Hobby servos are let into 1.5 mm card walls of a desk robot, and one layer is too little to hold them. Please design the reinforcement that goes behind each wall; three are needed.

Take the servo's output axis as datum. The case is 22.8 x 12.2 mm and its near end is 6.1 mm from the axis. Its ears rest on the wall's outer face. Two 2 mm tapping screws, 27.8 mm apart and centred on the case, reach 4.5 mm below the ears, point included. The lead, 1.1 mm thick and 3.3 wide, leaves the case at the near end and has to go through before the case does. Stall torque is 0.18 N m. Behind the wall there is room for 25 mm each way along the case and 17 mm each way across it.

Torque reaches the wall through the case's flanks, so the reinforcement must grip them too. A second layer of 1.5 mm card does this: it doubles the bearing edge to 3 mm and halves its pressure. It also gives the screws 3 mm to bite in, which their 4.5 mm reach passes with the point.

The window is 0.08 mm narrower than the case. Lengthways it has 0.6 mm of room at the far end and a notch, 0.6 mm deep and 4 wide, at the lead's end. With the case pushed to the far end, 1.2 mm is open for the 1.1 mm lead. This leaves 0.9 mm of card between a screw's thread and the opening, the part's weak spot.

The outline is 38 x 22 mm, centred on the case, with 5 mm of card beyond the screw centres and beside the flanks for glue. The pilots are 1.5 mm.

CAD program (CadQuery, mm):

```python
"""Doubler."""

import cadquery as cq

CARD = 1.5
GRIP = 0.08  # the window is this much narrower than the servo's case
DOUBLER = (38, 22)
PILOT = 1.5  # for the 2 mm tapping screws that come with a servo
LEAD_ROOM, LEAD_NOTCH = 0.6, 4  # at each end of a servo's window, which together pass its lead, and the width of the notch
SERVO_L = 22.8
SERVO_W = 12.2
SERVO_AXIS = 6.1
EAR_PITCH = 27.8
SERVO_MID = SERVO_AXIS - SERVO_L / 2
EAR_HOLES = [(SERVO_MID + side * EAR_PITCH / 2, 0) for side in (-1, 1)]


def servo_seat():
    """Window and screw pilots for a 9 g servo, about its output. The window grips the case's flanks, which carry the torque.
    The case goes in against the far end, with its lead in the notch, and is then slid home against the notched end."""
    return (
        cq.Sketch()
        .push([(SERVO_MID - LEAD_ROOM / 2, 0)])
        .rect(SERVO_L + LEAD_ROOM, SERVO_W - GRIP)
        .reset()
        .push([(SERVO_AXIS, 0)])
        .rect(2 * LEAD_ROOM, LEAD_NOTCH)
        .reset()
        .push(EAR_HOLES)
        .circle(PILOT / 2)
        .reset()
        .clean()
    )


doubler = (
    cq.Workplane("XY")
    .center(SERVO_MID, 0)
    .rect(*DOUBLER)
    .extrude(CARD)
    .cut(cq.Workplane("XY").placeSketch(servo_seat()).extrude(CARD))
)

result = doubler
```
